Design the hub of a robot cart's drive wheel, 1,000 a year. It sits on a 17 mm axle against a 22 mm collar, on a seat 20.5 mm long with a 5 x 5 x 16 mm parallel key, and is held by an M6 end screw with a 24 mm washer; washer, lock washer and screw head stack 9.7 mm high and must not stand out of the wheel. A soft tread, at least 8 mm thick, is moulded round it to 125 mm diameter and 32 mm width. The wheel is pressed down with 255 N, and the motor can give 22 N m.

Everything but the keyway and a few holes is round, so the hub is turned from aluminium 6061-T6, then broached and drilled. The key sets the material's limit: 22 N m at 8.5 mm radius is 2.6 kN on about 2 x 11 mm of flank, near 120 MPa, which this alloy bears.

The rim is 108 mm across, leaving 8.5 mm of tread. The web is 21 mm thick, 0.5 mm more than the axle's seat, so the end washer clamps the hub and not the axle. On the outside it is dished 11 mm deep, and the 9.7 mm screw stack stays inside.

The tread must not creep round the rim. A groove 6 mm wide and 2 mm deep and six 10 mm pockets fill with tread material. At 22 N m they share 407 N, under 1 MPa in shear. Six 8 mm holes go through the web.

The model, in OpenSCAD:

```openscad
// Wheel hub.

$fn = 192;
eps = 0.01;

WHEEL_W = 32;
RIM_D = 108;
HUB_W = 21;
HUB_HOLES_PCD = 50;
HUB_HOLE_D = 8;
// width and depth of the groove and the pockets that key the tread to the rim
TREAD_GROOVE = [6, 2];
TREAD_KEY = [10, 5];
TREAD_KEYS = 6;
BEARING_ID = 17;
KEY_W = 5;
KEY_RISE = 2.3;

// A bore with a DIN 6885 keyway toward +X.
module keyed_bore(d, start, end) {
    translate([0, 0, start - eps])
        linear_extrude(end - start + 2 * eps) {
            circle(d = d);
            translate([0, -KEY_W / 2])
                square([d / 2 + KEY_RISE, KEY_W]);
        }
}

DISH_R = [38, 46];
HUB_CHAMFER = 0.6;

module tread_keys(z) {
    width = TREAD_GROOVE[0];
    depth = TREAD_GROOVE[1];
    d = TREAD_KEY[0];
    deep = TREAD_KEY[1];

    translate([0, 0, z]) {
        rotate_extrude()
            translate([RIM_D / 2 - depth, -width / 2])
                square([depth + 1, width]);
        for (k = [0 : TREAD_KEYS - 1])
            rotate([0, 0, 360 * (k + 0.5) / TREAD_KEYS])
                translate([RIM_D / 2 - deep, 0, 0])
                    rotate([0, 90, 0])
                        cylinder(d = d, h = deep + 1);
    }
}

difference() {
    rotate_extrude()
        polygon([
            [0, 0], [RIM_D / 2, 0], [RIM_D / 2, WHEEL_W],
            [DISH_R[1], WHEEL_W], [DISH_R[0], HUB_W], [0, HUB_W]
        ]);
    translate([0, 0, -eps])
        cylinder(r1 = BEARING_ID / 2 + HUB_CHAMFER + eps, r2 = BEARING_ID / 2, h = HUB_CHAMFER + eps);
    keyed_bore(BEARING_ID, 0, HUB_W);
    for (a = [0 : 60 : 300])
        rotate([0, 0, a])
            translate([HUB_HOLES_PCD / 2, 0, -eps])
                cylinder(d = HUB_HOLE_D, h = HUB_W + 2 * eps);
    tread_keys(WHEEL_W / 2);
}
```
